A conveyor chain weaves under sixteen idler sprockets along the outside of a frame tube. Each needs a stub to carry it.

The datum is the tube's flat face, 100 mm high; its wall is 5 mm thick, in S355. The chain's mid-plane must lie 20 mm out. The idler comes with its own ball bearing, whose inner ring is 12 mm wide, centred on that plane, with a 12 mm bore and 22 mm outside. An M12 x 25 bolt clamps the ring from outside. The sprocket's teeth are 7 mm wide and turn round the ring.

The chain turns through about 90 degrees at most idlers, but through about 170 at the two beside the drive. It pulls with up to 2.1 kN, so the worst stub sees 4.2 kN across its axis. Indoors, some dust. 960 a year.

The bearing ring ends 6 mm inside the chain's plane, so the stub must fill the remaining 14 mm from the tube.

It is a plain turned boss in S235, which welds well: 24 mm outside, 14 mm long, tapped M12 right through. The bolt reaches 13 mm into it, more than one diameter, without relying on the tube's thin wall.

The boss's own worst section is at the weld. There 4.2 kN x 20 mm = 84 N m acts on a 24 mm ring with a 12 mm bore, which gives 66 MPa. The tube's wall is worse off. Taken as a 5 mm plate, clamped at 100 mm diameter and tilted by a stiff 24 mm core, it bends to about 240 MPa at the boss's edge. S355 yields at 355 MPa, so the wall holds with a factor of about 1.5.

The 24 mm diameter supports the whole face of the 22 mm ring. The sprocket's side runs 2.5 mm clear of the boss. Both ends have a 0.5 mm lead-in, and either end can face the tube.

The part in build123d (millimetres):

```python
"""Idler boss."""

from collections import namedtuple
from build123d import *

Turned = namedtuple("Turned", "outer inner taps threads", defaults=((), (None, None), (None, None)))
Tube = namedtuple("Tube", "w h wall length corner", defaults=(2,))  # corner: the outside radius, in walls
Z = Vector(0, 0, 1)
CUT = Mode.SUBTRACT
LEAD_IN = 0.5
FRAME_INSIDE = 725
SIDE_TUBE = Tube(60, 100, 5, 4024)
FRAME_OUTSIDE = FRAME_INSIDE + SIDE_TUBE.w
CHAIN_X = 805
IDLER_BOSS = Turned([(24, CHAIN_X - FRAME_OUTSIDE - 6)], [(12, CHAIN_X - FRAME_OUTSIDE - 6)])


def length_of(turned):
    return sum(length for _, length in turned.outer)


def spin(profile, start=(0, 0, 0), way=Z, mode=Mode.ADD):
    """Revolves (radius, height) points about an axis."""
    section = Face(Wire.make_polygon([(r, 0, z) for r, z in profile]))
    add(Plane(start, z_dir=way) * Solid.revolve(section, 360, Axis.Z), mode=mode)


def tap_drill(d, pitch):
    return round(d - pitch + 0.001, 1)


def tapped_hole(tap, start, way):
    """A blind thread, with its core drilled three pitches deeper."""
    d, pitch, depth = tap
    core, floor = tap_drill(d, pitch) / 2, depth + 3 * pitch
    spin([(0, 0), (d / 2, 0), (d / 2, depth), (core, depth), (core, floor), (0, floor + 0.6 * core)], start, way, CUT)


def contour(steps, inside=False):
    """(radius, z) along a row of steps, with a lead-in on each edge that stands out."""
    sign, points, z = -1 if inside else 1, [], 0
    for k, (d, length) in enumerate(steps):
        r = d / 2
        free = [not 0 <= n < len(steps) or sign * (d - steps[n][0]) > 4 * LEAD_IN for n in (k - 1, k + 1)]
        points += [(r - sign * LEAD_IN, z), (r, z + LEAD_IN)] if free[0] else [(r, z)]
        z += length
        points += [(r, z - LEAD_IN), (r - sign * LEAD_IN, z)] if free[1] else [(r, z)]
    return points


def turn(turned):
    top = length_of(turned)
    spin(contour(turned.outer) + (contour(turned.inner, True)[::-1] or [(0, top), (0, 0)]))
    for tap, start, way in zip(turned.taps, (0, top), (Z, -Z)):
        if tap:
            tapped_hole(tap, (0, 0, start), way)


turned = IDLER_BOSS

with BuildPart() as piece:
    turn(turned)

result = piece.part
```
